Two identical pieces, one above and one below a 30 mm wide rod eye, are to join a side-shift cylinder to the back of a forklift's fork slider by a vertical 25 mm pin. The cylinder pushes outward with up to 35 kN and pulls inward with up to 26.5 kN, parallel to the slider. From the pin's axis, the slider's flat steel back lies 31 mm in front; on it, a window begins 35 mm inward and the plate ends 64 mm outward. When the slider moves, the pieces pass a frame upright whose face is 28 mm behind the axis. The truck works indoors; make 400 a year.

The force runs 31 mm off the slider's back, so each piece must take 17.7 kN × 31 mm = 0.55 kN m into its weld. A long foot is what helps.

Between window and plate edge there are 99 mm, and the foot uses 92 of them: 30 mm inward of the pin and 62 outward. The long side lies where the push presses, and the outline slopes down to it like a gusset. At 15 mm thickness the foot has a modulus of 15 × 92² / 6 = 21,160 mm³, so it bends with 26 MPa.

Behind the hole the plate ends 25 mm from the axis, which passes the upright by 3 mm and leaves 12.5 mm of steel round the pin. Inward, where the pull bears, 17.5 mm are left.

It is laser-cut from S355 plate. The pair is welded on first, then drilled and reamed in line, as the pin must fit both holes.

The model, in build123d:

```python
"""Shift lug. Two of these on the slider's back are the clevis of the rod.

The origin is the truck's: the pin's axis stands at x = 934, y = -263. x runs forward to the slider's back, and outward is -y.
"""

from build123d import *

SHIFT = 80
LUG_T = 15
BAR_X = 922
BAR_W = 35
STRIP = (560, 20, 8)
SLIDER_X = BAR_X + BAR_W + STRIP[2]
SHIFT_D = 60
SHIFT_EYE = 119
SHIFT_CLOSED = 302
SHIFT_X = SLIDER_X - SHIFT_D / 2 - 1
SHIFT_ROD_Y = SHIFT_EYE - SHIFT_CLOSED - SHIFT


def holes(d, points):
    with Locations(*points):
        Circle(d / 2, mode=Mode.SUBTRACT)


x, y = SHIFT_X, SHIFT_ROD_Y
with BuildPart() as lug:
    with BuildSketch():
        Polygon((SLIDER_X, y + 30), (x - 12, y + 30), (x - 25, y + 16), (x - 25, y - 20), (SLIDER_X, y - 62), align=None)
        holes(25, [(x, y)])
    extrude(amount=LUG_T)

result = lug.part
```
